Two soft bellows meet inside a small two-part block on the back of a finger. Your part joins them so that air passes from one to the next.

Measure from the middle of the block, along the bellows' axis. The block is 15.5 mm long with a 12.2 mm round chamber. Two posts with rounded noses reach in from the sides at the middle: 4 mm across, noses 9.0 mm apart. At 4.75 mm either side of the middle, a rib of 11.4 mm bore with a 0.3 mm land clamps the neck of a bellows. Each neck has a 9.9 mm bore, a 0.8 mm wall and 4.8 mm of length, and its first fold starts at the block's face. The neck material has a modulus of 40 MPa.

Pressure runs from -80 to +150 kPa, and a bellows may push or pull with 20 N. Assemblers push the necks on by hand, dry. Yearly need: 80,000.

Both necks must seal on this part, and it must stay centred in its block. It is symmetrical, so it can't go in the wrong way round, and as long as the block, 15.5 mm.

Each end is a barb with a 10.0 mm shank and a 10.6 mm crest. The crest stretches the neck by 7%: 40 × 0.07 × 0.8 / 5.3 = 0.4 MPa of seal against 0.15 MPa of air. It stands 5.95 mm from the middle, outside the clamping rib, so the rib squeezes the neck behind it.

Two 11.8 mm collars give the necks a shoulder and straddle the posts, with about 0.2 mm of play on each side. Between them an 8.4 mm waist passes the post noses with 0.3 mm to spare.

Acetal lets the necks slide on dry. The bore is 7.2 mm in the barbs and 5.4 mm in the waist, which keeps the walls near 1.4 mm. It opens toward both ends for two core pins.

The model, in build123d:

```python
"""Joining nipple."""

import math
from build123d import *

DRAFT = 1
CORE_DRAFT = 0.55
LEAD_IN = 0.5
ROOT_D = 11.1
BELLOWS_WALL = 0.6
NECK_BORE = ROOT_D - 2 * BELLOWS_WALL
NECK_L = 4.8
BLOCK_L = 15.5
COLLAR_D = 11.8
COLLAR_L = 0.85
WAIST_D = 8.4
NIPPLE_BORE = 7.2
WAIST_BORE = 5.4
NECK_BARB = (NECK_L, 1.8, NECK_BORE + 0.1, NECK_BORE + 0.7, NECK_BORE + 0.1)  # its crest stretches the neck by 7%, and seals with 0.4 MPa before the rib squeezes it


def taper(length, angle=CORE_DRAFT):
    return length * math.tan(math.radians(angle))


def turned(profile):
    """A half section of (radius, y), revolved about y."""
    with BuildPart() as part:
        with BuildSketch():
            Polygon(*profile, align=None)
        revolve(axis=Axis.Y)
    return part.part


def barb(sizes, start, way):
    """From its shoulder to the middle of its tip."""
    length, cone, shank_d, crest_d, tip_d = sizes
    crest, tip = start + way * (length - cone), start + way * length
    return [(shank_d / 2, start), (shank_d / 2, crest - way * LEAD_IN), (crest_d / 2, crest), (tip_d / 2, tip - way * LEAD_IN / 2), ((tip_d - LEAD_IN) / 2, tip), (0, tip)]


NECK_SHOULDER = BLOCK_L / 2 - NECK_L


def neck_spigot():
    """From the waist of a nipple, over its collar, to the middle of its tip."""
    back = NECK_SHOULDER - COLLAR_L
    return [(WAIST_D / 2, back), (COLLAR_D / 2, back), (COLLAR_D / 2, NECK_SHOULDER), *barb(NECK_BARB, NECK_SHOULDER, 1)]


def spigot_bore(beyond):
    return [(NIPPLE_BORE / 2, NECK_SHOULDER + LEAD_IN), (NIPPLE_BORE / 2 + taper(NECK_L + beyond, DRAFT), BLOCK_L / 2 + beyond), (0, BLOCK_L / 2 + beyond)]


def joining_nipple_bore(beyond=0):
    half = [(WAIST_BORE / 2 + taper(NECK_SHOULDER, DRAFT), NECK_SHOULDER - COLLAR_L), *spigot_bore(beyond)]
    return turned([(WAIST_BORE / 2, 0), *half, *((r, -y) for r, y in half[::-1])])


profile = [*neck_spigot(), *((r, -y) for r, y in neck_spigot()[::-1])]
bore = joining_nipple_bore()

barrel = turned(profile)
with BuildPart() as part:
    add(barrel)
    add(bore, mode=Mode.SUBTRACT)

result = part.part
```
